This upper part of a servo's case carries the mounting ears and the shafts' upper ends. Heights are in mm from the seam below, x from the centre toward the output.

- Middle case: eight locating pads, 0.8 high, with faces at y ±8.84 (6 long, at x ±11) and x ±19.14 (2 long, at y ±3.6).
- Output at x 10.9: bearing 10 × 3 at height 7.7 to 10.7. A 6.0 journal passes through; its spline starts at 11.7.
- Brass bushes 3.03 × 2 at x 0.3 and −8.5, from 7.6 up; 2 mm pins end by 9.9.
- Gears: 16.3 across at x 10.9, up to 5.2; 14.1 across at x 0.3, up to 7.3.
- Four 2 mm thread-forming screws at ±18.1, ±7.9, reaching 5.9.
- Mounting: 4.5 holes for grommets on 49 × 10, ear underside at 2.5.
- Label 15.6 × 11 on top.
- Loads: 135 N on the bearing, 0.8 N m into the ears.
- Gear backlash is only 0.02. Damp air. 20,000 a year.

Damp air and tight gear centres point to PBT-GF30, which doesn't swell as nylon does, and the volume pays for a mould. The mould won't place the seats closely enough for 0.02 mm of backlash. So the bearing and bush seats are cut afterwards, in one set-up with eight lands that meet the middle case's pads. The bearing seat is 9.97 mm for a 0.03 mm press, and its shoulder touches only the outer ring.

Side walls are 1.05 mm and the roof 1.2 mm, or 0.8 mm over the bearing's outer ring. The end wall is hollowed round the 16.3 mm gear to leave it 0.3 mm of room. A boss round the bearing stands above the sloping shoulder, level with the label's plateau.

The ears are 2.5 mm thick with a rib along the middle. Their holes open to the ends through 2.5 mm throats, so grommets slide in. A frame 0.2 mm high protects the label's edge. The screw pilots are 1.65 mm and run 7.3 mm deep, past the screws' tips.

The model, in CadQuery:

```python
"""Top case. The seam is at z = 15: take 15 off a z here for its height above the seam."""

from math import hypot, radians, tan
import cadquery as cq

CASE_L, CASE_W, CORNER_R = 40.4, 19.8, 1.5
SEAM_HIGH = 15.0
SEAM_BREAK = 0.12
DRAFT = 0.5
EAR_Z, EAR_T, EAR_SPAN, EAR_TIP_W, EAR_R = 17.5, 2.5, 54.0, 18.8, 1.5
MOUNT_X, MOUNT_Y, MOUNT_D, THROAT = 49.0, 10.0, 4.5, 2.5  # standard servo bay, M3 screws in grommets
EAR_RIB_SPAN, EAR_RIB_W, EAR_RIB_H, EAR_ROOT_R = 48.6, 1.2, 0.9, 0.5
SHOULDER_R, EDGE_R, PEAK_R, BOSS_ROOT_R, THROAT_R = 0.8, 0.3, 8.0, 0.6, 0.2
SHOULDER_MOTOR_END, SHOULDER_PEAK, SHOULDER_OUTPUT_END = 23.8, 25.6, 22.9  # heights of the sloping shoulder
PLATEAU_Z, PLATEAU_FROM, PLATEAU_TO, PLATEAU_W, PLATEAU_R, PLATEAU_LEAN = 26.3, -14.1, 8.6, 17.6, 3.0, 20
BOSS_R, BOSS_LEAN = 6.9, 15
RING_D, RING_H, SHAFT_HOLE = 10.2, 0.2, 6.3
LABEL_X = -3.6
LABEL_L = 15.6
LABEL_W = 11.0
LABEL_R = 1.1
FRAME_GAP, FRAME_W = 0.15, 0.95
TOP_WALL = 1.05
ROOF = 1.2
LIP_T = 0.8
LIP_H = 0.8
INSIDE_R = 0.3
ROOM_R = 0.4
SCREW_X, SCREW_Y, COLUMN_R = 18.1, 7.9, 2.0
SCREW_CLEAR = 2.2
SCREW_PILOT = 1.65
CASE_PILOT_DEPTH = 7.3
DECK_TOP = 14.0
GEAR_ROOM = 0.3  # between a gear and a wall
SIDE_PAD_X = 11.0
SIDE_PAD_L = 6.0
END_PAD_Y = 3.6
END_PAD_L = 2.0
LAND_H = LIP_H + 0.1
LAND_RIB = 0.1

IDLER_CENTRES, OUTPUT_CENTRES = 8.8, 10.6
OUTPUT_WHEEL_TIP = 16.3
OUTPUT_X = 10.9
MIDDLE_X = OUTPUT_X - OUTPUT_CENTRES
GEAR_2_X = MIDDLE_X - IDLER_CENTRES
PIN_D = 2.0
PIN_RELIEF_Z = 25.4
BUSH_SEAT = 3.0
BUSH_L = 2.0
BUSH_PROUD = 0.2
BUSH_BOSS_D = 4.8
WASHER_T = 0.2
END_PLAY = 0.2
WHEEL_GAP = 0.5
LEAD_IN = 0.3
GEAR_1_LENGTH, GEAR_3_LENGTH = 2.8, 5.2
STUB_PROUD = 0.1  # a stub stands out of its wheel, so that only the pinion's smooth end runs on the thrust face
WHEEL_1_Z = DECK_TOP + GEAR_ROOM
GEAR_1_Z = WHEEL_1_Z - STUB_PROUD
GEAR_3_Z = GEAR_1_Z + GEAR_1_LENGTH + WASHER_T
GEAR_TOP = GEAR_3_Z + GEAR_3_LENGTH
TOP_BUSH_Z = GEAR_TOP + END_PLAY
SPLINE_TOP = 30.5
OUTPUT_Z = GEAR_3_Z
OUTPUT_FACE = 3.0
UPPER_OUTSIDE, UPPER_WIDTH, UPPER_Z = 10.0, 3.0, 22.7  # MR106-2RS, C0 220 N
RING_SHOULDER = 0.6
RING_RELIEF = 0.1
BEARING_PRESS = 0.03
SCREW_PLACES = [(sx * SCREW_X, sy * SCREW_Y) for sx in (-1, 1) for sy in (-1, 1)]


def level(z, x=0.0):
    return cq.Workplane("XY", origin=(x, 0, z))


def rounded_rect(length, width, r):
    return cq.Sketch().rect(length, width).vertices().fillet(r)


def cone(bottom_r, top_r, height, x, y, z):
    return cq.Solid.makeCone(bottom_r, top_r, height, cq.Vector(x, y, z))


def outline(points, z):
    return cq.Wire.makePolygon([cq.Vector(x, y, z) for x, y in points], close=True)


def drafted(plan, z, height):
    """A plan at height z extruded up, its sides leaning in by the draft angle."""
    inset = height * tan(radians(DRAFT))
    return cq.Workplane(obj=cq.Solid.makeLoft([plan(z), plan(z + height, inset)], True))


def room(z, inset=0.0):
    """The inside of the case at height z: within its walls, clear of the four screw columns."""
    x, y = CASE_L / 2 - TOP_WALL - inset, CASE_W / 2 - TOP_WALL - inset
    column_r = COLUMN_R + inset
    cx, cy = SCREW_X - column_r, SCREW_Y - column_r
    plan = outline([(x, -cy), (x, cy), (cx, cy), (cx, y), (-cx, y), (-cx, cy),
                    (-x, cy), (-x, -cy), (-cx, -cy), (-cx, -y), (cx, -y), (cx, -cy)], z)
    plan = plan.fillet2D(column_r, [v for v in plan.Vertices() if abs(v.X) < x - 0.01 and abs(v.Y) < y - 0.01])
    return plan.fillet2D(ROOM_R - inset, [v for v in plan.Vertices() if abs(v.X) > x - 0.01 or abs(v.Y) > y - 0.01])


def ear(z, inset=0.0):
    """Plan of one ear, with the throats of its two screw holes."""
    root, tip = CASE_L / 2 - SHOULDER_R, EAR_SPAN / 2
    slope = (CASE_W - EAR_TIP_W) / 2 / (tip - root)
    side = inset * hypot(1, slope)
    root_y = CASE_W / 2 - slope * inset - side
    tip_y = EAR_TIP_W / 2 + slope * inset - side
    root, tip = root + inset, tip - inset
    half = THROAT / 2 + inset
    points = [(root, -root_y), (tip, -tip_y)]
    for y in (-MOUNT_Y / 2, MOUNT_Y / 2):
        points += [(tip, y - half), (MOUNT_X / 2, y - half), (MOUNT_X / 2, y + half), (tip, y + half)]
    points += [(tip, tip_y), (root, root_y)]
    plan = outline(points, z)
    throat_y = MOUNT_Y / 2 + THROAT / 2 + 0.1
    plan = plan.fillet2D(EAR_R - inset, [v for v in plan.Vertices() if v.X > tip - 0.01 and abs(v.Y) > throat_y])
    return plan.fillet2D(THROAT_R - inset, [v for v in plan.Vertices() if v.X > tip - 0.01 and abs(v.Y) < throat_y])


def over_shoulder(lower=0.0):
    """All that lies above the sloping shoulder."""
    return (
        cq.Workplane("XZ", origin=(0, CASE_W, 0))
        .polyline([(-CASE_L / 2, SHOULDER_MOTOR_END), (OUTPUT_X, SHOULDER_PEAK), (CASE_L / 2, SHOULDER_OUTPUT_END),
                   (CASE_L / 2, SPLINE_TOP), (-CASE_L / 2, SPLINE_TOP)])
        .close()
        .extrude(2 * CASE_W)
        .edges(cq.selectors.NearestToPointSelector((OUTPUT_X, 0, SHOULDER_PEAK)))
        .fillet(PEAK_R)
        .translate((0, 0, -lower))
    )


def plateau(z, top, inset=0.0):
    """The label plateau from height z to its top."""
    grow = (PLATEAU_Z - z) * tan(radians(PLATEAU_LEAN)) - inset
    plan = (
        cq.Sketch()
        .rect(PLATEAU_TO - PLATEAU_FROM + 2 * grow, PLATEAU_W + 2 * grow)
        .vertices("<X")
        .fillet(PLATEAU_R + grow)
    )
    return level(z, (PLATEAU_FROM + PLATEAU_TO) / 2).placeSketch(plan).extrude(top - z, taper=PLATEAU_LEAN)


def seat(x, d, mouth, floor, lead=LEAD_IN):
    """A flat-bottomed seat about a vertical axis at x, with a lead-in at its mouth."""
    r, way = d / 2, 1 if floor > mouth else -1
    return (
        cq.Workplane("XZ")
        .polyline([(0, mouth), (r + lead / 2, mouth), (r, mouth + way * lead), (r, floor), (0, floor)])
        .close()
        .revolve(360, (0, 0, 0), (0, 1, 0))
        .translate((x, 0, 0))
    )


def register(inner, outer):
    """The eight places where the halves bear on each other, from so far to so far outside the top case's mouth."""
    x = CASE_L / 2 - TOP_WALL + (inner + outer) / 2
    y = CASE_W / 2 - TOP_WALL + (inner + outer) / 2
    signs = [(sx, sy) for sx in (-1, 1) for sy in (-1, 1)]
    return [
        *[(sx * SIDE_PAD_X, sy * y, SIDE_PAD_L, outer - inner) for sx, sy in signs],
        *[(sx * x, sy * END_PAD_Y, outer - inner, END_PAD_L) for sx, sy in signs],
    ]


TOP_SEATS = [(OUTPUT_X, UPPER_OUTSIDE - BEARING_PRESS, UPPER_Z, UPPER_Z + UPPER_WIDTH),
             *[(x, BUSH_SEAT, TOP_BUSH_Z + BUSH_PROUD, TOP_BUSH_Z + BUSH_L) for x in (MIDDLE_X, GEAR_2_X)]]

ear_top, roof_z = EAR_Z + EAR_T, PLATEAU_Z - ROOF
foot_z = SHOULDER_OUTPUT_END  # where the boss starts, inside the shoulder
bush_places = [(GEAR_2_X, 0), (MIDDLE_X, 0)]

# crown
boss_r = BOSS_R + (PLATEAU_Z - foot_z) * tan(radians(BOSS_LEAN))
crown = (
    level(foot_z, OUTPUT_X - 3)
    .slot2D(6 + 2 * boss_r, 2 * boss_r)
    .extrude(PLATEAU_Z - foot_z, taper=BOSS_LEAN)
    .union(plateau(SHOULDER_MOTOR_END, PLATEAU_Z))
    .edges(">Z")
    .fillet(EDGE_R)
)

# inside
room_h = roof_z - SEAM_HIGH
inside = drafted(room, SEAM_HIGH, room_h)
land_grow = 2 * room_h * tan(radians(DRAFT))
for x, y, length, width in register(-LAND_RIB, LIP_T / 2):
    land = (
        cq.Workplane("XY", origin=(x, y, SEAM_HIGH + LAND_H))
        .rect(length, width)
        .workplane(offset=room_h)
        .rect(length + land_grow, width + land_grow)
        .loft(ruled=True)
    )
    inside = inside.cut(land)
wheel_r = OUTPUT_WHEEL_TIP / 2 + GEAR_ROOM
wheel_h = OUTPUT_Z + OUTPUT_FACE + WHEEL_GAP - SEAM_HIGH
inside = (
    inside
    .union(cq.Workplane(obj=cone(wheel_r + 0.06, wheel_r, wheel_h, OUTPUT_X, 0, SEAM_HIGH)))  # the end wall is hollowed round the output wheel
    .cut(over_shoulder(ROOF))
    .union(plateau(foot_z, roof_z, ROOF + 0.2).edges(">Z").fillet(INSIDE_R))
    .cut(level(UPPER_Z, OUTPUT_X).circle(UPPER_OUTSIDE / 2 + ROOF).extrude(4))
    .cut(level(TOP_BUSH_Z + BUSH_PROUD).pushPoints(bush_places).circle(BUSH_BOSS_D / 2).extrude(3))
)

# case
case = (
    level(EAR_Z)
    .placeSketch(rounded_rect(CASE_L, CASE_W, SHOULDER_R))
    .extrude(PLATEAU_Z - EAR_Z, taper=DRAFT)
    .cut(over_shoulder())
)
case = case.edges().filter(lambda e: e.BoundingBox().zmin > ear_top).fillet(EDGE_R)
case = case.union(crown)
boss_root = cq.selectors.BoxSelector(
    (PLATEAU_TO, -boss_r, foot_z), (CASE_L / 2 - 1, boss_r, PLATEAU_Z - 0.5), boundingbox=True
)
case = case.edges(boss_root).fillet(BOSS_ROOT_R)

one_ear = drafted(ear, EAR_Z, EAR_T)
for y in (-MOUNT_Y / 2, MOUNT_Y / 2):
    one_ear = one_ear.cut(
        cq.Workplane(obj=cone(MOUNT_D / 2, MOUNT_D / 2 + EAR_T * tan(radians(DRAFT)), EAR_T, MOUNT_X / 2, y, EAR_Z))
    )
ear_rib = (
    level(ear_top)
    .placeSketch(rounded_rect(EAR_RIB_SPAN, EAR_RIB_W, EAR_ROOT_R))
    .extrude(EAR_RIB_H, taper=5)
    .edges(">Z")
    .fillet(INSIDE_R)
)
case = case.union(one_ear).union(one_ear.mirror("YZ")).union(ear_rib)
case = (
    case.edges("|Y")
    .filter(lambda e: abs(e.Center().z - ear_top) < 0.01 and abs(e.Center().x) < CASE_L / 2)
    .fillet(EAR_ROOT_R)
)

base = (
    level(SEAM_HIGH)
    .rect(CASE_L, CASE_W)
    .extrude(EAR_Z - SEAM_HIGH)
    .edges("|Z")
    .fillet(CORNER_R)
    .edges("<Z")
    .chamfer(SEAM_BREAK)
)
case = case.union(base)

# label frame and shaft ring
out = FRAME_GAP + FRAME_W
frame = (
    level(PLATEAU_Z, LABEL_X)
    .placeSketch(rounded_rect(LABEL_L + 2 * out, LABEL_W + 2 * out, LABEL_R + out))
    .extrude(RING_H)
    .cut(
        level(PLATEAU_Z, LABEL_X)
        .placeSketch(rounded_rect(LABEL_L + 2 * FRAME_GAP, LABEL_W + 2 * FRAME_GAP, LABEL_R + FRAME_GAP))
        .extrude(RING_H)
    )
)
case = case.union(frame).union(level(PLATEAU_Z, OUTPUT_X).circle(RING_D / 2).extrude(RING_H))

case = case.cut(inside)
for x, d, mouth, floor in TOP_SEATS:
    case = case.cut(seat(x, d, mouth, floor))
case = (
    case
    # only the outer ring meets the roof
    .cut(level(UPPER_Z, OUTPUT_X).circle(UPPER_OUTSIDE / 2 - RING_SHOULDER).extrude(UPPER_WIDTH + RING_RELIEF))
    .cut(level(UPPER_Z, OUTPUT_X).circle(SHAFT_HOLE / 2).extrude(5))
    .cut(level(TOP_BUSH_Z).pushPoints(bush_places).circle(PIN_D / 2 + 0.1).extrude(PIN_RELIEF_Z - TOP_BUSH_Z))
    .cut(level(SEAM_HIGH).pushPoints(SCREW_PLACES).circle(SCREW_PILOT / 2).extrude(CASE_PILOT_DEPTH))
)
for x, y in SCREW_PLACES:
    case = case.cut(cq.Workplane(obj=cone(SCREW_CLEAR / 2, SCREW_PILOT / 2, LEAD_IN, x, y, SEAM_HIGH)))

result = case
```
